A low-voltage foil coil needs an inner former that also insulates it from the earthed limb, tested at 3 kV. Seen from above, with the limb's axis as datum, the first turn of foil follows two arcs of 106 mm radius centred 25 mm before and behind the axis, except at the rear, where a copper bar 80 mm wide and 8 mm thick has its inner face at 125 mm and runs up out of the coil's top; inside, the banded limb reaches 102.4 mm from the arcs' centres, and 121 mm from the axis at the rear. The limb's steel tie plate, which faces the bar, has its own insulating wrap, 0.5 mm thick, that runs on above the coil. The foil is 660 mm high, in the middle of a coil 728 mm high that averages up to 140 °C, and 1,500 formers a year must let the finished coil be lowered over the limb.

The former has to take the foil's shape, stay with the coil and insulate it, so I wind it from glass prepreg on the coil's own mandrel. Foil then goes straight on top, and both are baked together.

The wall is 2 mm. At the 3 kV test it sees at most 3 / 2 = 1.5 kV/mm, and it leaves a bore of 104 mm radius, 1.6 mm clear of the limb's tightest corners as the coil comes down.

At the rear the arc is cut off by a flat, 123 mm from the axis inside and 125 mm outside. This gives the copper bar a level seat about 70 mm wide. It also sinks the bar: the full arc would reach 131 mm, so the bar's back, at 133 mm, stands only 2 mm beyond that crest and the foil passes over a smaller hump.

The tube runs the full 728 mm. It therefore extends 34 mm past the foil at each end, which lengthens the surface path from the foil to the limb. It doesn't help where the copper bar leaves over the top rim: there the path across the tube is only its 2 mm wall, and the tie plate's own wrap has to insulate the limb from the bar.

CAD program (CadQuery, mm):

```python
"""LV tube."""

import cadquery as cq

COIL_H = 728
ARC_Y = 25  # the coils are oblong: their two arcs are centred this far before and behind the limb's axis
LV_TUBE_R, LV_TUBE_T, LV_TUBE_FLAT = 104, 2, 123


def oblong(wall):
    r = LV_TUBE_R + wall
    seat = (  # the seat of the start bar
        cq.Workplane("XY")
        .box(2 * r, r, COIL_H, centered=(True, False, False))
        .translate((0, LV_TUBE_FLAT + wall, 0))
    )
    return (
        cq.Workplane("XY")
        .slot2D(2 * ARC_Y + 2 * r, 2 * r, 90)
        .extrude(COIL_H)
        .cut(seat)
    )


tube = oblong(LV_TUBE_T).cut(oblong(0))

result = tube
```
